Please design the panel where the controller's two cables plug into our robot. It closes a slanted face under the rear bracket, 120 mm wide and 83 mm long, which looks back and down.

From the middle of that face, the bracket has M4 threads at 53 mm to each side and 23 mm up and down. Its opening is 96 mm wide and 48 mm high, and its middle lies 6 mm up the slope.

Two round receptacles go in, one for power and one for encoders. Each has an M28 thread, a 35 mm flange in front and a 32 mm hexagon nut behind. The nuts must keep at least 4 mm from the cast opening. People push and pull the plugs by hand. Both metal shells need a sure path to earth, and an M4 earth terminal has to fit behind the panel. The robot works indoors; we build 600 a year.

The panel is a flat plate of 1.52 mm DC01, laser-cut with all its holes in one pass. Steel gives the earth connection and the plugs a firm base at that thickness.

It is 120 mm wide, flush with the bracket's sides, and 78 mm long. Four 4.5 mm holes meet the bracket's threads.

The receptacles sit 25 mm either side of the middle, level with the opening's centre. Their nuts are 37 mm over the corners. That leaves 13 mm between the nuts and 4.5 mm to the opening's ends. The holes are 28.4 mm, 0.4 mm over the thread.

A 4 mm hole between the receptacles, 9 mm below their centre line, takes a pressed M4 stud for the earth terminal.

The plate is powder coated black, but stays bare round the stud and under the receptacles' flanges and nuts. One wire then earths the panel and both shells.

The model, in FreeCAD:

```python
"""Connector panel."""

import FreeCAD as App
import Part
from FreeCAD import Vector

CLEAR = {3: 3.4, 4: 4.5, 5: 5.5, 6: 6.6, 8: 9, 10: 11}
SHEET = 1.52


def corners_of(dx, dy, x=0, y=0):
    return [(x + i * dx, y + j * dy) for i, j in ((1, 1), (-1, 1), (-1, -1), (1, -1))]


def box_plate(length, width, r, x=0, y=0):
    plate = Part.makeBox(length, width, SHEET, Vector(x - length / 2, y - width / 2, 0))
    upright = [e for e in plate.Edges if abs(e.Length - SHEET) < 1e-6]
    return plate.makeFillet(r, upright)


def pierced(plate, places, d):
    return plate.cut([Part.makeCylinder(d / 2, SHEET + 2, Vector(x, y, -1)) for x, y in places])


BOX_HALF = 60
PANEL_ROW = 6  # the receptacles stand this far up the slope from the middle of the bracket's face
PANEL_BOLTS = corners_of(53, 23)
RECEPTACLES, RECEPTACLE_THREAD = [(-25, PANEL_ROW), (25, PANEL_ROW)], 28  # power and encoders
PANEL_STUD = (0, -3)  # earths the panel, and through it both receptacles' shells


def connector_panel():
    plate = pierced(box_plate(2 * BOX_HALF, 78, 3, y=1.5), PANEL_BOLTS, CLEAR[4])
    return pierced(pierced(plate, RECEPTACLES, RECEPTACLE_THREAD + 0.4), [PANEL_STUD], 4)


result = connector_panel()
Part.show(result)
```
